- Ends the travel of a rover's steering crank before the linkage or tyres are strained.
- Datum: the crank's vertical axis, at the top face of its 12 mm steel lever. The stop stands on that face, over an M10 thread 71.7 mm from the axis. With the wheels straight, the thread lies on the rover's mid-plane.
- A chassis rail on each side has an upright face 38 mm from the mid-plane. The flat of that face runs from 6 to 30 mm above the lever.
- The crank must stop at 23° to either side.
- The actuator can press the stop against a rail with 5.1 kN, and does so whenever a limit is missed.
- Four a year; dust and splashes.

At 23° the thread has moved 71.7 x sin 23° = 28 mm sideways. The rail is at 38 mm, so the stop needs a 10 mm radius. A round sleeve of 20 mm meets both rails at the same angle, and when one side is marked it can be turned on its screw.

It is 20 mm long, so it overlaps about 14 mm of the rail's flat. The 10.2 mm bore passes an M10 x 30 screw, which leaves 10 mm of thread in the lever.

At worst the rail presses at the top edge. Tipping then asks 5.1 x 20 / 10 = 10 kN of the screw. A class 12.9 screw clamps with about 40 kN, which at a friction of 0.15 also holds 6 kN against sliding.

C45 bar takes the blows better than soft steel. The piece is turned, bored and parted off in one chucking, then zinc-plated.

The model, in CadQuery:

```python
"""Steering stop, about its own axis, which is that of the M10 thread; z = 0 is its foot on the lever's top face."""

import cadquery as cq

EDGE = 0.5  # lead-in on turned pieces
STOP_D = 20
STOP_L = 20

stop = (
    cq.Workplane("XY")
    .circle(STOP_D / 2)
    .circle(10.2 / 2)
    .extrude(STOP_L)
    .faces("<Z or >Z")
    .edges()
    .chamfer(EDGE)
)

result = stop
```
